Two of these hold the lower pin of a hydraulic cylinder that lifts a heavy table. They stand one on each side of the cylinder's eye and are joined to a steel tube behind it.

Datum: the pin's centre.
- Pin: 25 mm, kept from turning by an M6 screw 20 mm from its centre, on the side away from the tube.
- Cylinder eye: 40 mm wide, with 0.5 mm free on each side.
- Tube: 63.5 mm square, wall 6.35 mm, lying across the cylinder. Its near face is 45 mm behind the pin, and its centre is level with the pin to within 0.3 mm.
- Floor: 72 mm below the pin.
- Load: 31 kN on each piece at relief pressure, always pushing toward the tube. It swings from level to 70 degrees downward as the cylinder rises.

80 a year are needed. The pin must pass both pieces freely after they are joined to the frame.

A plate butted against the tube's face would push on the middle of a 6.35 mm wall. This one forks over the tube instead: two jaws reach 48 mm along its top and bottom, so the load enters those walls along their length. When the push points down, the jaws also take the tipping moment as a pair of forces 63.5 mm apart. The jaws have 1 mm a side to slide on, so the fork opens 65.5 mm. Rolled tube may be 1% over, which is 64.1 mm, and each wall may bulge by another 0.5 mm, which makes 65.1 mm. With 0.2 mm a side the fork would open 63.9 mm, and might not go on. A tube 1% under size leaves 1.3 mm a side, so the fork is centred on the tube before it is tacked, and the legs of its fillet welds are made longer by the gap.

The plate is S355, 19.05 mm thick. At 31 kN the pin bears with 31,000 / (25 x 19.05) = 65 MPa. The keeper's thread lies on the side away from the tube, where the pin doesn't press.

The lower edge is 47 mm under the pin, which leaves 25 mm to the floor. A flat profile with a fork suits laser cutting. The pin hole is finished in line with its fellow after welding, since welding heat moves the plates.

The model, in CadQuery:

```python
"""Base lug."""

import cadquery as cq

T19 = 19.05
house_low = 40
rail = 63.5
rail_z = house_low + rail / 2
ram_foot = (-45, 72)
ram_pin = 25
fork_play = 1  # a side, for a rail that is 1% over size and bulges 0.5 on each wall


def make_base_lug():
    """Forks over the front rail, so that the ram pushes into its top and bottom walls."""
    face, jaw = -ram_foot[0], rail / 2 + fork_play
    half = [(face, jaw), (face + 48, jaw), (face + 48, jaw + 8), (face - 5, jaw + 14), (-32, 28)]
    points = [(y, way * z + rail_z - ram_foot[1]) for way in (1, -1) for y, z in half[::way]]
    return (
        cq.Workplane("XY")
        .polyline(points)
        .close()
        .extrude(T19)
        .edges("|Z and (>Y or <Y)")
        .fillet(20)
        .edges("|Z and <X")
        .fillet(28)
        .faces(">Z")
        .workplane(origin=(0, 0, T19))
        .hole(ram_pin)
        .pushPoints([(-20, 0)])
        .hole(6)
    )


result = make_base_lug()
```
